A toy's 3 V motor turns at 7,500 rpm and must drive a nylon wheel of 24 teeth, module 0.5, at about 310 rpm. Measured from the front of the motor's can, the knurled 2 mm shaft ends at 9.4 mm, a bearing nose takes up the first 1.7 mm, the wheel's axis crosses at 8.2 mm, 8.6 mm to the side of the shaft, and another shaft's spring blocks the way from 17 mm on; a cover lies 3.4 mm above the shaft's axis. The driving piece takes a thrust of about 2 N when the toy's clutch slips, should let the wheel drive it back as little as possible, runs in silicone grease, and is needed 60,000 times a year.

Dropping from 7,500 to 310 rpm with 24 teeth means one tooth per turn, so this is a single-start worm. The 8.6 mm centre distance, less 6 mm for the wheel and 0.1 mm of play, leaves a pitch radius of 2.5 mm. The lead of 1.57 mm then gives an angle of 5.7°, shallow enough to resist being driven back.

I mould it in acetal, which runs well on nylon. The mould parts through the axis. The thread's 20° flanks draw freely except within about 20° of the parting plane, where the thread's slope leaves an undercut of up to 0.05 mm, little enough for acetal to spring over as the mould opens. A pin forms the bore. That bore is 1.96 mm, for a press on the knurled shaft, and leaves 0.9 mm of wall under the thread.

It is 10 mm long and starts 2 mm from the can, clear of the nose. So it reaches 3.8 mm past the wheel's axis, and the wheel's teeth enter its 6 mm outside diameter for only 3.4 mm to each side.

The model, in build123d:

```python
"""Worm. One right-hand start; a groove crosses +x at z = 0, the end toward the motor, 2 mm from its can. z runs away from the can."""

import math
from build123d import *

PRESS = 0.04
MODULE = 0.5
PRESSURE_ANGLE = 20
BACKLASH = 0.04
WORM_D = 5
WORM_L = 10
WORM_LEAD = math.pi * MODULE
MOTOR_SHAFT = (2, 9.4)
UP = (Align.CENTER, Align.CENTER, Align.MIN)
CUT = Mode.SUBTRACT


def slope(angle):
    return math.tan(math.radians(angle))


def turned(points):
    """A body of revolution about z from its (radius, z) corners."""
    with BuildPart() as p:
        with BuildSketch(Plane.XZ):
            Polygon(*points, align=None)
        revolve(axis=Axis.Z)
    return p.part


def shaft_bore(d, z0, z1, at=(0, 0)):
    """A bore with a lead-in at z1."""
    lead = math.copysign(0.3, z1 - z0)
    return turned([(0, z0), (d / 2, z0), (d / 2, z1 - lead), (d / 2 + 0.3, z1), (0, z1)]).moved(Pos(*at))


pitch, tip, root = WORM_D / 2, WORM_D / 2 + MODULE, WORM_D / 2 - 1.25 * MODULE
half = lambda r: WORM_LEAD / 4 + BACKLASH + (r - pitch) * slope(PRESSURE_ANGLE)
with BuildPart() as groove:
    with BuildLine():
        Helix(WORM_LEAD, WORM_LEAD, pitch)
    with BuildSketch(Plane.XZ):
        Polygon((root, -half(root)), (tip + 0.1, -half(tip + 0.1)), (tip + 0.1, half(tip + 0.1)), (root, half(root)), align=None)
    sweep(is_frenet=True)
with BuildPart() as p:
    Cylinder(tip, WORM_L, align=UP, rotation=(0, 0, 45))
    for n in range(-1, math.ceil(WORM_L / WORM_LEAD) + 1):
        add(groove.part.moved(Pos(0, 0, n * WORM_LEAD)), mode=CUT)
    add(shaft_bore(MOTOR_SHAFT[0] - PRESS, WORM_L, 0), mode=CUT)

result = p.part
```
